Everything a lifting arm holds hangs from this upright spindle: 69 kg of tool and load. A palm's blow of 400 N can also strike the handle sideways, 0.71 m below the lower bearing. Heights are from the top face of its own bottom flange. Two taper roller bearings, 35 x 55 x 14 mm, sit at 22 to 36 and 94 to 108 mm; an M35 x 1.5 nut with a tab washer sets them from above. A seal for a 42 mm shaft lies at 9 to 16 mm. The spindle enters from below, with lower bearing and seal already in the housing. Underneath, a brake disc and the tool's flange, both bored 25.4 mm, are held by six M8 screws on a 95 mm circle. An 8 mm stop peg stands up at a radius of 46 mm. Four M8 screws of the housing, on a 95 mm circle above, must be reachable from below while disc and tool are off. Yearly need: 120.

Nothing else catches the load if this part breaks. It is therefore turned in one piece with its 115 x 12 mm flange from quenched and tempered 42CrMo4, with no weld and a 3 mm fillet at the root.

Both bearing seats are ground to 34.98 mm, so the spindle slides up through the waiting lower bearing and the nut can set the preload. Between them it is 34 mm thick. Below them a 42 mm land runs in the seal, with a 20 degree lead-in that spares the lip. A round undercut at the shoulder lets the grinding wheel run out. There the diameter is 34.4 mm, and the blow gives 400 x 0.71 = 284 N m, or 71 MPa.

A 6 mm keyway through the thread takes the washer's tab, so the nut can't unwind. The flange has six M8 threads, a tight hole for the peg, and one 10 mm hole. Turned under each housing screw in turn, that hole lets a key through before the disc is on. A 25 mm pilot centres disc and tool.

The part in build123d (millimetres):

```python
"""Wrist spindle. Both cones slide on, as the load stands still on them. z = 0 lies 120 mm above the flange's top face."""

import math
from build123d import *

LEAD = 1  # lead-in chamfers
EASY = -0.02
WAIST, RAMP = 1, 2  # between its seats a spindle is so much thinner, and runs out over this length
UNDERCUT_R, UNDERCUT_DEEP = 1, 0.3  # at the shoulder of a ground seat
WRIST_BEARING = (35, 55, 14, 14, 11.5, 27)  # 32907
SLEW_SEAL, ELBOW_SEAL, WRIST_SEAL = (100, 120, 12), (60, 80, 8), (42, 55, 7)  # DIN 3760
SEAL_LEAD, SEAL_LEAD_ANGLE = {SLEW_SEAL: 5.5, ELBOW_SEAL: 4, WRIST_SEAL: 3.5}, 20  # ISO 6194: a seal's land begins so much thinner
KEYWAY_W = 6
KEYWAY_DEEP = 2.5
SPIGOT = 4
DISC_T = 6
DOWEL_TIGHT = 7.98
TOOL_D, TOOL_T, TOOL_PCD, TOOL_PILOT = 115, 12, 95, 25
WRIST_LOW, WRIST_HIGH, WRIST_TOP = -84, -26, -1
WRIST_HUB_Z = -120
WRIST_FILLET, KEY_HOLE = 3, 10  # spindle and flange are one piece
WRIST_PEG_R = 46
DROP_Z = WRIST_HUB_Z - 2 * TOOL_T - DISC_T


def polar(r, *angles):
    return [(r * math.cos(math.radians(a)), r * math.sin(math.radians(a))) for a in angles]


def circle_of(pcd, count, start=0):
    return polar(pcd / 2, *[start + 360 * k / count for k in range(count)])


TOOL_BOLTS = circle_of(TOOL_PCD, 6, 30)
WRIST_PEG, KEY_AT = polar(WRIST_PEG_R, 180), polar(TOOL_PCD / 2, 0)
DOWN = (Align.CENTER, Align.CENTER, Align.MAX)


def holes(points, d, plane=Plane.XY, depth=None):
    """Plain holes, right through or so deep under the plane."""
    with Locations(*[plane.location * Pos(*p) for p in points]):
        Cylinder(d / 2, depth or 600, align=DOWN if depth else Align.CENTER, mode=Mode.SUBTRACT)


def stepped(steps, inside=False, edge=LEAD):
    """(radius, z) along steps of (diameter, from, to), z rising, with a chamfer at both ends."""
    points = list(dict.fromkeys((d / 2, z) for d, low, high in steps for z in (low, high)))
    (r0, z0), (r1, z1), off = points[0], points[-1], edge if inside else -edge
    return [(r0 + off, z0), (r0, z0 + edge), *points[1:-1], (r1, z1 - edge), (r1 + off, z1)]


def section(outside, inside=None):
    """Half the section of a turned piece."""
    with BuildSketch(Plane.XZ) as half:
        Polygon(*outside, *(inside or [(0, outside[0][1]), (0, outside[-1][1])])[::-1], align=None)
    return half.sketch


RELIEF_W, RELIEF_DEEP = 4, 1.5  # thread run-out


def lead_length(seal):
    return round(SEAL_LEAD[seal] / 2 / math.tan(math.radians(SEAL_LEAD_ANGLE)), 1)


def relief(d, z):
    """The groove in which a spindle's thread ends, just under the cone's back."""
    with BuildSketch(Plane.XZ) as groove:
        with Locations((d / 2, z)):
            Rectangle(2 * RELIEF_DEEP, RELIEF_W)
    revolve(groove.sketch, Axis.Z, mode=Mode.SUBTRACT)


def undercut(d, z):
    """A round groove beside a shoulder: the grinding wheel runs out in it, and it eases the notch."""
    with BuildSketch(Plane.XZ) as groove:
        with Locations((d / 2 - UNDERCUT_DEEP + 2 * UNDERCUT_R, z)):
            SlotOverall(4 * UNDERCUT_R, 2 * UNDERCUT_R)
    revolve(groove.sketch, Axis.Z, mode=Mode.SUBTRACT)


WRIST_THREAD, WRIST_SHOULDER = WRIST_HIGH + WRIST_BEARING[2], WRIST_LOW - WRIST_BEARING[2]
WRIST_FACE, WRIST_RELIEF, KEYWAY_END = WRIST_HUB_Z - TOOL_T, WRIST_THREAD - RELIEF_W / 2, WRIST_THREAD - 1
WRIST_SPINDLE = stepped([(TOOL_PILOT, DROP_Z + TOOL_T - SPIGOT, WRIST_FACE), (TOOL_D, WRIST_FACE, WRIST_HUB_Z), (WRIST_SEAL[0], WRIST_HUB_Z, WRIST_SHOULDER - lead_length(WRIST_SEAL)),
                         (WRIST_SEAL[0] - SEAL_LEAD[WRIST_SEAL], WRIST_SHOULDER, WRIST_SHOULDER), (WRIST_BEARING[0] + EASY, WRIST_SHOULDER, WRIST_LOW), (WRIST_BEARING[0] - WAIST, WRIST_LOW + RAMP, WRIST_HIGH - RAMP),
                         (WRIST_BEARING[0] + EASY, WRIST_HIGH, WRIST_THREAD - 2), (WRIST_BEARING[0], WRIST_THREAD, WRIST_TOP)], edge=1.2)

with BuildPart() as spindle:
    revolve(section(WRIST_SPINDLE), Axis.Z)
    fillet(spindle.edges().filter_by(GeomType.CIRCLE).sort_by_distance((WRIST_SEAL[0] / 2, 0, WRIST_HUB_Z))[0], WRIST_FILLET)
    relief(WRIST_BEARING[0], WRIST_RELIEF)
    undercut(WRIST_BEARING[0], WRIST_SHOULDER + UNDERCUT_R)
    with BuildSketch(Plane.YZ.offset(WRIST_BEARING[0] / 2 - KEYWAY_DEEP)):  # for the washer that locks the nut on which the load hangs
        SlotCenterPoint((0, WRIST_TOP), (0, KEYWAY_END), KEYWAY_W)
    extrude(amount=KEYWAY_W, mode=Mode.SUBTRACT)
    holes(TOOL_BOLTS, 8)
    holes(WRIST_PEG, DOWEL_TIGHT)
    holes(KEY_AT, KEY_HOLE)  # turned under each of the housing's screws, it lets a driver through

result = spindle.part
```
